A high-vacuum gate valve has a flat body, and this is its front wall: 475 mm high, between side walls whose edges stand 216 mm apart, with a top wall behind its upper edge and a bonnet flange at the foot. On the centreline, measured up from the foot, it takes the 172 mm spigot of a port flange at 360 mm and the 38 mm spigot of a shaft boss at 131 mm, and two outside ribs of 30 × 6 mm cross it at 66 and 230 mm. Every joint except the ribs' must be vacuum-tight and trap no gas, the flange and boss are machined in place afterwards, the wall bears 1 bar inward and a 150 °C bake, and 300 are needed a year.

One bar over a 216 mm width sets the thickness. As a clamped strip, a 4 mm sheet sees 0.1 × 216² / (2 × 4²) = 146 MPa. At 3 mm it would see 259 MPa, above the yield of 304. The ribs add stiffness where a thicker sheet would add mass.

304 welds well, stands the bake and can be electropolished after welding.

The panel is a plain laser-cut blank, 216 × 475 mm, with two round holes. They measure 172.3 and 38.3 mm, which leaves 0.15 mm round each spigot. The holes only locate, since the flange and boss are machined after welding, so they need no boring.

The long edges stay square and butt against the side walls. A weld can then go through the full 4 mm, with no lap behind it to hold gas.

CAD program (CadQuery, mm):

```python
"""Front panel."""

import cadquery as cq

BODY_W = 230
BODY_H = 475
PANEL_T, WEB_T, LIP, WELD_GAP = 4, 5, 2, 0.3  # each side wall is a channel whose lips butt against the panels
ROOM_W = BODY_W - 2 * WEB_T
PANEL_W = ROOM_W - 2 * LIP
BONNET_T = 8
BONNET_BOLT = 8
BODY_Z = BONNET_BOLT + 2 * BONNET_T
TOP_Z = BODY_Z + BODY_H
PORT_Z, SHAFT_Z = TOP_Z - BODY_W / 2, 155
SEAT_D = 172
BOSS_SPIGOT = 38


def make_rear_panel():
    return (
        cq.Workplane("XY")
        .moveTo(0, BODY_H / 2)
        .rect(PANEL_W, BODY_H)
        .moveTo(0, PORT_Z - BODY_Z)
        .circle((SEAT_D + WELD_GAP) / 2)
        .extrude(PANEL_T)
    )


result = (
    make_rear_panel()
    .faces(">Z")
    .workplane(origin=(0, SHAFT_Z - BODY_Z, PANEL_T))
    .hole(BOSS_SPIGOT + WELD_GAP)
)
```
